Turning a thumbwheel near the top of a radio's base has to drive a gear down on its floor. Design the upright spindle between them. Datum: its own axis, z from the table.

The floor is ABS, from z 2 to 4.5, with a 3.2 mm hole. A circuit board from z 22 to 23.6 has a 4.2 mm hole. The thumbwheel's underside is at z 26.3; its D bore is 3.57 mm across, 2.97 over the flat and 2.9 deep. The driven gear has 30 teeth of module 0.8, shifted by −0.3, lies from z 4.9 to 7.9, and has its axis 17.2 mm away.

The spindle turns 205° each way by thumb, indoors and without grease. The wheel and board are already in place when it goes in from below, and the floor follows. We build 30,000 a year.

The centre distance settles the pinion: 17.2 × 2 / 0.8 = 43 teeth in all, so 13 here, shifted by +0.3 to match the gear. It is 3.8 mm tall and overlaps the gear's face at both ends. Its lower tooth ends are chamfered, because the gear arrives from below with the floor.

Pinion and shaft are one acetal moulding, which runs dry in the floor and the board. A 3 mm foot turns in the floor's hole. The shaft tapers from 4.3 mm to 3.9 mm; this is its draft, and it also lets the spindle rise through the board, where about 0.2 mm of play remains. The top ends in a D of 3.6 by 3.0 mm, 2.8 long, that presses into the wheel.

A 1.3 mm core enters the foot and thins the thick section inside the pinion. Both ends have 0.4 mm chamfers.

CAD program (CadQuery, mm):

```python
"""Tuning spindle."""

from math import acos, cos, degrees, pi, radians, sin, sqrt, tan
import cadquery as cq

FINE_DRAFT = 0.6
BOTTOM = 2
BASE_WALL = 2.5
FLOOR = BOTTOM + BASE_WALL
WHEEL_Z = 26.3
COARSE = 0.8
PINION_TEETH = 13
PINION_SHIFT = 0.3


def slope(angle):
    return tan(radians(angle))


def polar(r, angle):
    return (r * cos(radians(angle)), r * sin(radians(angle)))


def post(z, d, length, draft):
    """A round post or hole from z upward, narrowing by its draft."""
    cone = cq.Solid.makeCone(d / 2, d / 2 - length * slope(draft), length, pnt=cq.Vector(0, 0, z))
    return cq.Workplane(obj=cone)


def flatted(d, flat, z, length):
    """A D-section shaft along z, `flat` thick over its flat."""
    plane = cq.Workplane("XY", origin=(0, 0, z))
    waste = plane.center(flat - d / 2, 0).box(d, 2 * d, length, centered=(False, True, False))
    return plane.circle(d / 2).extrude(length).cut(waste)


def toothed(z, height, module, teeth, shift=0):
    """An involute wheel with a tooth on +x."""
    pitch = module * teeth / 2
    base, root, tip = pitch * cos(radians(20)), pitch - module * (1.25 - shift), pitch + module * (1 + shift - 0.1 * (shift > 0))

    def involute(r):
        return degrees(sqrt(max(r / base, 1) ** 2 - 1) - acos(min(base / r, 1)))

    thickness = module * (pi / 2 + 2 * shift * slope(20) - 0.1)

    def half(r):
        return degrees(thickness / 2 / pitch) + involute(pitch) - involute(r)

    middle, step = (2 * base + tip) / 3, 360 / teeth
    wheel = cq.Workplane("XY", origin=(0, 0, z)).moveTo(*polar(root, -half(base)))
    for k in range(teeth):
        a = k * step
        if k:
            wheel = wheel.lineTo(*polar(root, a - half(base)))
        wheel = (
            wheel.lineTo(*polar(base, a - half(base)))
            .threePointArc(polar(middle, a - half(middle)), polar(tip, a - half(tip)))
            .lineTo(*polar(tip, a + half(tip)))
            .threePointArc(polar(middle, a + half(middle)), polar(base, a + half(base)))
            .lineTo(*polar(root, a + half(base)))
        )
    return wheel.close().extrude(height)


def pinion(z, height):
    """The spindle's small wheel; its teeth are chamfered at the bottom end, to find their mesh."""
    tip = COARSE * (PINION_TEETH / 2 + 1 + PINION_SHIFT)
    cone = cq.Solid.makeCone(tip - 0.7, tip - 0.7 + height * slope(55), height, pnt=cq.Vector(0, 0, z))
    return toothed(z, height, COARSE, PINION_TEETH, PINION_SHIFT).intersect(cq.Workplane(obj=cone))


WHEEL_SHAFT = (3.6, 3, 2.8)  # diameter, thickness over the flat and length

journal = cq.Workplane("XY", origin=(0, 0, BOTTOM + 0.1)).circle(3 / 2).extrude(BASE_WALL + 0.2)

result = (
    pinion(FLOOR + 0.1, 3.8)
    .union(journal)
    .union(post(FLOOR + 3, 4.3, WHEEL_Z - FLOOR - 3, 0.55))
    .union(flatted(*WHEEL_SHAFT[:2], WHEEL_Z, WHEEL_SHAFT[2]))
    .faces("<Z or >Z")
    .edges()
    .chamfer(0.4)
    .cut(post(BOTTOM, 1.3, 8, FINE_DRAFT))
)
```
